This panel closes the top of a driverless truck's body and presents its controls to a person standing behind it. 200 a year.

Sizes are from the body's front face (rearwards), the centre line and the floor.
- The body's outline is 775 mm wide and reaches 287.5 mm back, with rear corners of R135.5. The panel covers it from 1,160 mm high at the rear to 1,283.5 mm at the front.
- Mast rails fill the front to 250 mm each side and 65 mm back. A 38 mm square post behind them reaches 122 mm back.
- Touch screen: 270 × 158 mm front, 254 × 140 mm body, 38 mm deep behind the panel.
- Two stop buttons with 46 mm collars, one within reach from each flank, and two small switches. All four fit standard 22.3 mm holes.
- An antenna with an M12 stud must stand level, clear of the mast.
- The panel is welded to a rolled band of the same sheet, which follows the body's outline under the slope and is screwed to the body.

Hands push the buttons with up to 150 N. Indoor use, visible surface.

The screen's front is 158 mm high and the panel may rise only 123.5 mm, so the slope has to be long enough. Above 51° the screen wouldn't fit. I choose 47°, which gives 169 mm of slope and ends it 172 mm back, so the post still comes up through the level part.

One sheet of 1.52 mm DC01 makes both faces, with a single bend of 2 mm inner radius across the full width. The bend stiffens the sheet against a hand on the buttons. The rear corners are cut as ellipses, because a round corner of R135.5 seen on a slope is one. They sit 2.3 mm further out than the body's rolled corners, so that they run into the straight flanks before the bend. With the edge cut square to the slope, the panel stands 1 to 2.5 mm proud round these corners. I accept that lip, as its edges are broken.

The screen's opening is 256 × 142 mm, 1 mm clear all round and hidden by its front. The stop buttons sit 285 mm to each side, near the flanks, with the switches at 190 mm. The antenna has a 12.5 mm hole on the level part, 290 mm to the left. All openings are laser cut flat, and the edges are broken by 0.3 mm for hands and paint, except at the five round holes, which the collars and the antenna cover.

The part in build123d (millimetres):

```python
"""Console panel. The slope and the top, with one bend between them. The origin lies on the floor, under the body's front."""

import math
from build123d import *

SIDES = (-1, 1)  # left, right on the slope
UP = (0, 0, 1)
DOWN = (0, 0, -1)
RIGHT = (0, -1, 0)
CUT = Mode.SUBTRACT
EDGE_BREAK = 0.3  # of cut edges that a hand meets, brushed on at the bench; with edge=0 a piece is as cut
HALF, REAR, CORNER, TOP = 386, -286, 134, 1285  # the body's sides, rear and corners without their sheet covers; the panel's upper face
SKIN = 1.52
SKIN_BEND = 2
WALL_TOP = TOP - SKIN
SLOPE_Z = 1160
SLOPE_ANGLE = 47
SLOPE = Plane((REAR - SKIN, 0, SLOPE_Z), x_dir=RIGHT, z_dir=(-math.sin(math.radians(SLOPE_ANGLE)), 0, math.cos(math.radians(SLOPE_ANGLE))))
SCREEN_BODY = (254, 140, 38)
SCREEN_S = 86
BUTTON_HOLE, STOP_AT, SWITCH_AT = 22.3, (285, 101), (190, 110)
ANTENNA_AT = (-30, 290)
OUTER_X = -65
OUTER_Y = 250
TIE_T = 19.05
TIE_BACK = OUTER_X - TIE_T
POST_W = 38.1


def rims(faces):
    """The edges round these faces and their openings, without round holes and the edges that they share."""
    edges = [e for face in faces for e in face.edges() if not e.is_closed]
    return ShapeList(e for e in edges if sum(e.is_same(other) for other in edges) == 1)


def faces_toward(builder, *ways):
    """The largest flat face toward each way."""
    return [builder.faces().filter_by(GeomType.PLANE).filter_by(lambda f: f.normal_at().dot(Vector(way)) > 0.999).sort_by(SortBy.AREA)[-1] for way in ways]


def break_edges(edges, size):
    if size:
        chamfer(edges, size)


def patch(x0, x1, y0, y1, mode=Mode.ADD):
    with Locations(((x0 + x1) / 2, (y0 + y1) / 2)):
        Rectangle(abs(x1 - x0), abs(y1 - y0), mode=mode)


edge = EDGE_BREAK

angle, half, radius = math.radians(SLOPE_ANGLE), HALF + SKIN, CORNER + SKIN
ridge = (WALL_TOP - SLOPE_Z) / math.sin(angle)  # up the slope to the bend
flat = ridge - SKIN_BEND * math.tan(angle / 2) - 6
at = lambda s, n: (SLOPE.from_local_coords((0, s, n)).X, SLOPE.from_local_coords((0, s, n)).Z)
middle = half - math.sqrt(radius**2 - (radius - flat * math.cos(angle)) ** 2)  # of each corner's ellipse
with BuildPart() as panel:
    with BuildSketch(Plane.XZ) as section:
        Polygon(at(0, 0), at(ridge, 0), (0, WALL_TOP), (0, TOP), at(ridge + SKIN * math.tan(angle / 2), SKIN), at(0, SKIN), align=None)
        fillet(section.vertices().sort_by_distance((*at(ridge, 0), 0))[0], SKIN_BEND)
        fillet(section.vertices().group_by(Axis.Y)[-1].sort_by(Axis.X)[0], SKIN_BEND + SKIN)
    extrude(amount=half, both=True)
    with BuildSketch(SLOPE):
        for side in SIDES:
            patch(side * middle, side * (half + 5), -5, flat)
            with Locations((side * middle, radius / math.cos(angle))):
                Ellipse(radius, radius / math.cos(angle), mode=CUT)
        with Locations((0, SCREEN_S)):
            RectangleRounded(SCREEN_BODY[0] + 2, SCREEN_BODY[1] + 2, 2)
        with Locations(*[(side * u, s) for side in SIDES for u, s in (STOP_AT, SWITCH_AT)]):
            Circle(BUTTON_HOLE / 2)
    extrude(amount=SKIN + 1, both=True, mode=CUT)
    with BuildSketch(Plane.XY.offset(WALL_TOP)):
        patch(OUTER_X - 1, 1, -OUTER_Y - 1, OUTER_Y + 1)  # round the mast
        patch(TIE_BACK - POST_W - 1, 0, -POST_W / 2 - 1, POST_W / 2 + 1)
        with Locations(ANTENNA_AT):
            Circle(12.5 / 2)
    extrude(amount=SKIN, mode=CUT)
    bend = panel.faces().filter_by(GeomType.CYLINDER).filter_by(lambda f: f.normal_at().Z > math.cos(angle)).sort_by(SortBy.AREA)[-1]
    break_edges(rims([*faces_toward(panel, SLOPE.z_dir, UP), bend]), edge)
    inner_bend = panel.faces().filter_by(GeomType.CYLINDER).filter_by(lambda f: f.normal_at().Z < -math.cos(angle)).sort_by(SortBy.AREA)[-1]
    break_edges(rims([*faces_toward(panel, -SLOPE.z_dir, DOWN), inner_bend]), edge)

result = panel.part
```
